A wafer robot's column stands on this plate, which ties it to the blocks of a linear track. Positions are x, y in mm from the column's axis.

- Track: 24 M6 threads at x = ±102, ±119, ±136 and y = ±117, ±156. Screw heads may not stand above the top face.
- Column foot: a disc 268 across and 10 thick, held by M6 x 20 screws at 125 radius, at -160, -100, -80, -20, 0, 20, 40 and 140 degrees. Two 4 mm dowels, 14 long and half sunk, at (±70, -50).
- A fan blows down through a 57 mm opening at (0, 10).
- A vacuum bracket takes two M4 screws at (-128, -96) and (-136, -78).
- Also wanted: two slots 47 x 20, long along y, at (66, ±142.5); holes for sunk M5 screws at (-51, -151), (35, -151) and (101, 137); M4 threads at (82, -125), (82, -160), (-126, -135), (139, -32), (139, -78) and (137, 137); M6 threads at (119, 79), (137, 79) and (137, 57).
- Load: 34 kg, and 210 N m of twist when the mast, which turns inside the column, hits its end stop.
- Room: 420 x 420.
- 200 a year, for a clean room.

The plate is mostly a hole pattern between two fixed neighbours, so I mill it from 6061 plate, nearly all from the top, and face the underside last. It is 288 x 368 mm. The outer track screws at x = 136 then keep 2.5 mm of metal outside their 11 mm counterbores.

At 15 mm thick it gives the foot's screws 10 mm of thread, and leaves 8.5 mm under the track screws' heads, which sit in counterbores 6.5 mm deep. The dowel holes are blind, 8 mm deep, for a press fit. If the dowels alone took the 210 N m, each would see 210 / 0.14 = 1.5 kN; the eight screws' clamping shares that.

The fan's opening goes straight through. Two slots, three M5 counterbores and some further M4 and M6 threads complete the pattern. Clear anodising suits the clean room, with the mating faces masked.

The model, in FreeCAD:

```python
"""Base plate."""

import FreeCAD as App
import Part
from FreeCAD import Vector
from math import cos, radians, sin


def polar(r, angle):
    return r * cos(radians(angle)), r * sin(radians(angle))


def grid(x, y, centre=(0, 0)):
    """The four corners (+-x, +-y) about a centre."""
    return [(centre[0] + i * x, centre[1] + j * y) for i in (-1, 1) for j in (-1, 1)]


def pair(x, y):
    return [(-x, y), (x, y)]


PITCH = {3: 0.5, 4: 0.7, 5: 0.8, 6: 1.0}
CLEAR = {3: 3.4, 4: 4.5, 5: 5.5, 6: 6.6}
COUNTERBORE = {3: 6, 4: 8, 5: 9.5, 6: 11}
DOWEL_TIGHT = 3.98
BASE_X, BASE_Y, BASE_T = 288, 368, 15
TRACK_HOLES = [p for x in (102, 119, 136) for y in (117, 156) for p in grid(x, y)]  # M6, for the track's blocks
BASE_SLOT = (66, 142.5, 47, 20)  # x, y, length, width
BASE_SMALL_BORES = [(-51, -151), (35, -151), (101, 137)]
BASE_M4 = [(82, -125), (82, -160), (-126, -135), (139, -32), (139, -78), (137, 137)]
BASE_M6 = [(119, 79), (137, 79), (137, 57)]
FOOT_SCREWS = [polar(125, a) for a in (-160, -100, -80, -20, 0, 20, 40, 140)]
FOOT_DOWELS = pair(70, -50)
FAN_AT = (0, 10)
FAN_HOLE = 57
INLET_SCREWS = [(-128, -96), (-136, -78)]


def top(points, z):
    """Places on a face that looks up."""
    return [Vector(x, y, z) for x, y in points]


def section(profile):
    """The half section of a round piece, to revolve about z."""
    points = [Vector(d / 2, 0, z) for d, z in profile]
    return Part.Face(Part.makePolygon(points + points[:1]))


def cut(shape, profile, places):
    tool = section(profile).revolve(Vector(0, 0, 0), Vector(0, 0, 1), 360)
    return shape.cut([tool.translated(place) for place in places])


def drill(shape, d, depth, places, blind=False):
    return cut(shape, [(0, 0), (d, 0), (d, -depth), (0, -depth - 0.3 * d * blind)], places)


def tap(shape, m, depth, places, through=False):
    """A tapped hole; a blind one is drilled four pitches deeper than its thread."""
    core, end = m - PITCH[m], depth + 4 * PITCH[m]
    return cut(shape, [(0, 0), (m, 0), (m, -depth)] + ([(0, -depth)] if through else [(core, -depth), (core, -end), (0, -end - 0.3 * core)]), places)


def counterbore(shape, m, sunk, depth, places):
    return cut(shape, [(0, 0), (COUNTERBORE[m], 0), (COUNTERBORE[m], -sunk), (CLEAR[m], -sunk), (CLEAR[m], -depth), (0, -depth)], places)


def slot(x, y, length, width, height):
    """A round-ended slot along y, centred on (x, y)."""
    r = width / 2
    s = length / 2 - r
    a, b = Vector(x + r, y - s, 0), Vector(x + r, y + s, 0)
    c, d = Vector(x - r, y + s, 0), Vector(x - r, y - s, 0)
    outline = Part.Wire([
        Part.LineSegment(a, b).toShape(),
        Part.Arc(b, Vector(x, y + s + r, 0), c).toShape(),
        Part.LineSegment(c, d).toShape(),
        Part.Arc(d, Vector(x, y - s - r, 0), a).toShape(),
    ])
    return Part.Face(outline).extrude(Vector(0, 0, height))


plate = Part.makeBox(BASE_X, BASE_Y, BASE_T, Vector(-BASE_X / 2, -BASE_Y / 2, 0))
plate = plate.makeFillet(1.5, [e for e in plate.Edges if e.BoundBox.ZLength > BASE_T / 2])
x, y, length, width = BASE_SLOT
plate = plate.cut([
    slot(x, -y, length, width, BASE_T),
    slot(x, y, length, width, BASE_T),
    Part.makeCylinder(FAN_HOLE / 2, BASE_T, Vector(*FAN_AT, 0)),
])
plate = counterbore(plate, 6, 6.5, BASE_T, top(TRACK_HOLES, BASE_T))
plate = counterbore(plate, 5, 5.5, BASE_T, top(BASE_SMALL_BORES, BASE_T))
plate = tap(plate, 4, 8, top(BASE_M4 + INLET_SCREWS, BASE_T))
plate = tap(plate, 6, BASE_T, top(BASE_M6 + FOOT_SCREWS, BASE_T), through=True)
plate = drill(plate, DOWEL_TIGHT, 8, top(FOOT_DOWELS, BASE_T), blind=True)

result = plate
Part.show(result)
```
